- Closes the underside of a robot arm's cast foot, and keeps water and dirt from the wiring inside.
- Datum: the foot's mounting face and its axis. The recess is Ø163 and 6 mm deep.
- Four round bolt pads, Ø37, stand in the recess on a 145 mm circle at 45°, 135°, 225° and 315°. The corners beside them have a 7 mm radius.
- Eight M3 threads in the recess floor lie on a 152 mm circle, the first at 22.5°.
- A foam gasket runs round the edge of the recess. Sleeves at the screws stop it at 1 mm.
- Nothing may stand below the mounting face, including M3 socket heads 3 mm high.
- Load: gasket pressure only. The foot carries the arm.
- Wet floor, water jets. 500 a year.

The plate only has to press a gasket evenly and resist water, so a flat sheet is enough. I cut it by laser from 1.5 mm 5052-H32, tumble the edges and anodise it 10 µm. A laser follows the lobed outline without a tool, which suits 500 a year.

Thickness is settled by depth. Of the 6 mm recess, 1 mm goes to the gasket and 3 mm to the screw heads. With 1.5 mm of plate, 0.5 mm stays free above the pedestal.

The outline follows the recess with a 0.5 mm gap all round: Ø162, with arcs of 19 mm radius round the bolt pads and 6.5 mm corners. Eight Ø3.4 holes match the threads. The screws are 58 mm apart, and 3.3 mm of metal remains between each hole and the rim.

CAD program (CadQuery, mm):

```python
"""Foot plate, on the foot's axis. z = 0 is its lower face, 3.5 mm above the foot's mounting face; z points up into the foot."""

import cadquery as cq

CLEAR = {2: 2.2, 2.5: 2.9, 3: 3.4, 4: 4.3, 5: 5.5, 6: 6.4, 8: 9}
FOOT_BOLTS_COUNT, FOOT_BOLTS_PCD, FOOT_BOLTS_START = 4, 145, 45
RECESS_D = 163
RECESS_PAD_D = 37
FOOT_PLATE_T = 1.5
FOOT_PLATE_BOLTS_M, FOOT_PLATE_BOLTS_COUNT = 3, 8
FOOT_PLATE_BOLTS_PCD, FOOT_PLATE_BOLTS_START = 152, 22.5


def recess(depth, less=0):
    """The lobed recess under the foot, between its four bolt pads"""
    pads = (
        cq.Workplane("XY")
        .polarArray(FOOT_BOLTS_PCD / 2, FOOT_BOLTS_START, 360, FOOT_BOLTS_COUNT)
        .circle(RECESS_PAD_D / 2 + less)
        .extrude(depth)
    )
    return (
        cq.Workplane("XY")
        .circle(RECESS_D / 2 - less)
        .extrude(depth)
        .cut(pads)
        .edges("|Z")
        .filter(lambda corner: abs(corner.Center().y) > 1)
        .fillet(7 - less)
    )


plate = (
    recess(FOOT_PLATE_T, 0.5)
    .faces(">Z")
    .workplane(origin=(0, 0, FOOT_PLATE_T))
    .polarArray(FOOT_PLATE_BOLTS_PCD / 2, FOOT_PLATE_BOLTS_START, 360, FOOT_PLATE_BOLTS_COUNT)
    .hole(CLEAR[FOOT_PLATE_BOLTS_M])
)

result = plate
```
